- Base of a benchtop microplate stacker, under drives, electronics and walls.
- x counts from the middle, y from the unit's front, in mm.
- Side walls: inner faces x ±92, holes y 70, 190, 310, and 470 right, 430 left. Front panel's back: y 19. Rear housing: y 507.5, holes x ±60. These holes lie 4.5 above the underside.
- Below: feet (±81,40), (±81,452); panels (-15,32), (45,32), (80,95), (80,165), (80,215), (80,290).
- Above: rail x -46, holes y 86 to 386 every 60; drive brackets (-57,34), (-35,34), (-57,438), (-35,438); board (44,285), (85,285), (86,372), (86,408), (44,485), (86,485); shield (28.5,305), (28.5,470); cable chain (28.5,215), (28.5,225); clips (55,170), (55,250).
- Screws: feet M5, board and cable chain M3, all others M4.
- Rail load 50 N. A stalled drive pushes the rear bracket backward with up to 450 N, 48 mm up; its heel is 7.5 mm behind its holes.
- Spills arrive at y 252 and 383; shield from x 23.5.
- 500 a year. Everything else weighs 11.3 kg, of 15 allowed.

Weight decides the material. At 184 x 487 x 8 mm the plate weighs 1.9 kg in aluminium and 5.6 kg in steel, which would bring the unit to 16.9 kg. I use 6061-T6, laser-cut and anodised, with its holes drilled and tapped in a jig.

The 8 mm thickness lets the walls and rear housing screw straight into the edges: a 4 mm thread still has 1.5 mm of metal above it. It also gives the brackets' M4 screws 7 mm of thread. A stalled drive pulls each rear screw with 450 x 48 / 7.5 / 2 = 1,440 N, roughly 20 MPa of shear in that thread.

With 50 N midway between feet 412 mm apart, the plate alone sags 50 x 412³ / (48 x 69,000 x 7,850) = 0.13 mm, and the walls stiffen it further.

The threads in the face go right through. Two 8 mm drains at x 10, one under each bay, let spills out between rail and shield.

CAD program (FreeCAD, mm):

```python
"""Floor. Heights count from the bench, 26 mm below the floor's underside."""

import FreeCAD as App
import Part
from FreeCAD import Vector

UP, DOWN, RIGHT, LEFT, REAR = Vector(0, 0, 1), Vector(0, 0, -1), Vector(1, 0, 0), Vector(-1, 0, 0), Vector(0, 1, 0)
BOTH = (-1, 1)
WASHER = {4: 0.8}
Y_ARM, Y_IN, Y_OUT = 89, 252, 383  # middle of the plate under the arm, in the input bay and in the output bay
SHEET, SIDE_T, HALF = 1.5, 3, 95  # panels, walls, half the width over the walls
INSIDE = HALF - SIDE_T
Y_FRONT, Y_BACK = 17.5, 509
FLOOR_Z0, FLOOR_Z1, EDGE_Z = 26, 34, 30.5  # the floor, and the screws into its edges
FOOT_H = 12
FEET = [(x, y) for x in (-81, 81) for y in (40, 452)]
DOCK_T = 2
RAIL_X = -46
RAIL_Y = 236
OVERRUN = 2
SHUTTLE_HALF = 33
Y_STOPS = (Y_ARM - OVERRUN - SHUTTLE_HALF, Y_OUT + OVERRUN + SHUTTLE_HALF)
LINK_L = 20
LINK_T = 2
CHAIN_X = 28.5
CLIP_LEGS = 2.4
CLIP_GRIP = CLIP_LEGS + WASHER[4]
BOARD_Z = 40
BOARD_T = 1.6
BOARD_HOLES = [(44, 285), (85, 285), (86, 372), (86, 408), (44, 485), (86, 485)]
DRAIN_X = 10
DRAIN_D = 8

# each screw's size, and the places under its head with the way the head points
SCREWS = {
    "Foot screw": ("ISO4762 M5x25", [(Vector(x, y, FOOT_H - 3.4), DOWN) for x, y in FEET]),
    "Wall screw": ("ISO7380 M4x10", [(Vector(HALF, y, EDGE_Z), RIGHT) for y in (70, 190, 310, 470)] + [(Vector(-HALF, 430, EDGE_Z), LEFT)]),
    "Angle screw": ("ISO7380 M4x12", [(Vector(-HALF - DOCK_T, y, EDGE_Z), LEFT) for y in (70, 190, 310)]),
    "Rail screw": ("ISO4762 M4x16", [(Vector(RAIL_X, RAIL_Y - 150 + 60 * i, FLOOR_Z1 + 9.7), UP) for i in range(6)]),
    "Bracket screw": ("ISO4762 M4x10", [(Vector(RAIL_X + i * 11, y, FLOOR_Z1 + SIDE_T), UP) for y in (Y_STOPS[0] - 20, Y_STOPS[1] + 20) for i in BOTH]),
    "Board screw": ("ISO4762 M3x12", [(Vector(x, y, BOARD_Z + BOARD_T), UP) for x, y in BOARD_HOLES]),
    "Shield screw": ("ISO7380 M4x8", [(Vector(CHAIN_X, y, FLOOR_Z1 + SHEET), UP) for y in (305, 470)]),
    "Panel screw": ("ISO7380 M4x8", [(Vector(x, y, FLOOR_Z0 - SHEET), DOWN) for x, y in ((-15, 32), (45, 32), (80, 95), (80, 165), (80, 215), (80, 290))]),
    "Housing rear screw": ("ISO7380 M4x8", [(Vector(i * 60, Y_BACK, EDGE_Z), REAR) for i in BOTH]),
    "Floor clip screw": ("ISO7380 M4x8", [(Vector(55, y, FLOOR_Z1 + CLIP_GRIP), UP) for y in (250, 170)]),
    "Chain screw": ("ISO10642 M3x8", [(Vector(CHAIN_X, 220 + i * LINK_L / 4, FLOOR_Z1 + LINK_T), UP) for i in BOTH]),
}
PITCH = {3: 0.5, 4: 0.7, 5: 0.8}


def screw_size(standard):
    size = standard.split()[1]
    return map(float, size.lstrip("M").split("x"))


def tap(name, past=3):
    """Threads for these screws, so many pitches past their tips."""
    standard, places = SCREWS[name]
    d, length = screw_size(standard)
    return [Part.makeCylinder(d / 2, length + past * PITCH[d], point, -way) for point, way in places]


floor = Part.makeBox(2 * INSIDE, Y_BACK - Y_FRONT - 3 * SHEET, FLOOR_Z1 - FLOOR_Z0,
                     Vector(-INSIDE, Y_FRONT + 2 * SHEET, FLOOR_Z0))
holes = []
for name in ("Foot screw", "Rail screw", "Bracket screw", "Board screw", "Shield screw", "Panel screw", "Floor clip screw", "Chain screw"):
    holes += tap(name, past=8)
for y in (Y_IN, Y_OUT):
    holes.append(Part.makeCylinder(DRAIN_D / 2, FLOOR_Z1 - FLOOR_Z0 + 2, Vector(DRAIN_X, y, FLOOR_Z0 - 1)))
for name in ("Wall screw", "Angle screw", "Housing rear screw"):
    holes += tap(name)

result = floor.cut(holes)
Part.show(result)
```
